- Passes a spring cylinder's push to a friction lining in a parking brake.
- Datum: the face on which the cylinder stands; distances run toward the disc.
- Cylinder rod: 20 mm across, ends at 4 mm, with an M12 thread 20 mm deep.
- Guide: a 30.5 mm hole in a steel plate, from 0 to 12 mm.
- Lining: 30 mm across, 3 mm thick, glued on.
- Disc face at 32 mm. The released brake needs a 1 mm gap.
- Loads: 2,300 N of thrust and, at a friction of 0.4, 920 N of drag sideways.
- No grease may come near the lining. Glass dust about.
- 180 a year.

The drag presses this part against the side of a steel hole, and it must still slide there without grease. Brass does that against steel, and C360 turns quickly from bar.

The body is 30 mm across, which backs the lining up to the 0.5 mm chamfer at the rim and leaves 0.25 mm of play all round in the guide. The lining then sees 2300 / 707 = 3.3 MPa. Its length follows from the stack: 32 − 4 − 3 − 1 = 24 mm.

A 16 mm stud with an M12 thread screws into the rod. A 3.5 mm relief groove at its root lets the shoulder seat flat on the rod's end, so the thrust goes through the shoulder and not the thread.

CAD program (build123d, mm):

```python
"""Brake shoe. z = 0 is the face that bears the lining, 28 mm from the brief's datum; z runs toward the cylinder, against the brief's distances."""

from collections import namedtuple
from math import dist
from build123d import *

CAN_ROD = 4
SHELF_T, SHELF_GAP, SHOE_D, LINING_T, PAD_GAP = 12, 20, 30, 3, 1
SHOE_H = SHELF_T + SHELF_GAP - CAN_ROD - LINING_T - PAD_GAP
Turned = namedtuple("Turned", "outside inside grooves threads edge ramps fillets", defaults=((), (), (), 0.5, (), ()))
RAMP_DEPTH, RAMP_L = 0.8, 1.5


def length_of(spec):
    return sum(length for _, length in spec.outside)


def contour(steps, edge, side):
    """(r, z) along stepped diameters, with every standing corner chamfered. side: 1 outside, -1 inside."""
    points, z = [], 0
    for k, (d, length) in enumerate(steps):
        low, high = (edge if j in (-1, len(steps)) else min(edge, max(side * (d - steps[j][0]) / 2, 0)) for j in (k - 1, k + 1))
        points += [(d / 2 - side * low, z), (d / 2, z + low), (d / 2, z + length - high), (d / 2 - side * high, z + length)]
        z += length
    return [p for k, p in enumerate(points) if k == 0 or dist(p, points[k - 1]) > 1e-6]


def half_section(spec):
    """The sketch that is revolved into a turned piece."""
    inside = contour(spec.inside, spec.edge, -1) if spec.inside else [(0, 0), (0, length_of(spec))]
    with BuildSketch(Plane.XZ) as sketch:
        Polygon(*contour(spec.outside, spec.edge, 1), *inside[::-1], align=None)
        for d, z, radius in spec.fillets:
            fillet(sketch.vertices().sort_by_distance((d / 2, z, 0))[0], radius)
        for root, z, width in spec.grooves:
            with Locations((root / 2, z)):
                Rectangle(root / 2, width, align=(Align.MAX if is_inner(spec, root, z + width / 2) else Align.MIN, Align.MIN), mode=Mode.SUBTRACT)
        for root, z, width in spec.ramps:
            lip, foot = (d / 2 for d in ramp_of(spec, root, z + width / 2))
            add(outline((lip, z - RAMP_L), (foot, z), (foot, z + width), (lip, z + width + RAMP_L)), mode=Mode.SUBTRACT)
    return sketch.sketch


def ramp_of(spec, root, z):
    """The diameters between which a groove's lips are sloped."""
    lip = diameter_at(spec.inside if is_inner(spec, root, z) else spec.outside, z)
    return lip, lip + 2 * RAMP_DEPTH * (1 if root > lip else -1)


def diameter_at(steps, z):
    for d, length in steps:
        if (z := z - length) < 0:
            return d
    return 0


def is_inner(spec, root, z):
    return root - diameter_at(spec.inside, z) < diameter_at(spec.outside, z) - root


def outline(*corners, plane=Plane.XY):
    """A sketch through corners (x, y) or (x, y, radius)."""
    if sum(a[0] * b[1] - a[1] * b[0] for a, b in zip(corners, corners[1:] + corners[:1])) < 0:
        corners = corners[::-1]
    with BuildSketch(plane) as sketch:
        Polygon(*[c[:2] for c in corners], align=None)
        for corner in corners:
            if len(corner) > 2:
                fillet(sketch.vertices().sort_by_distance((*corner[:2], 0))[0], corner[2])
    return sketch.sketch


BRAKE_SHOE = Turned([(SHOE_D, SHOE_H), (12, 16)], grooves=[(9.4, SHOE_H, 3.5)], threads=[(12, 1.75, SHOE_H + 3.5, SHOE_H + 16)])

with BuildPart() as part:
    revolve(half_section(BRAKE_SHOE), Axis.Z)

result = part.part
```
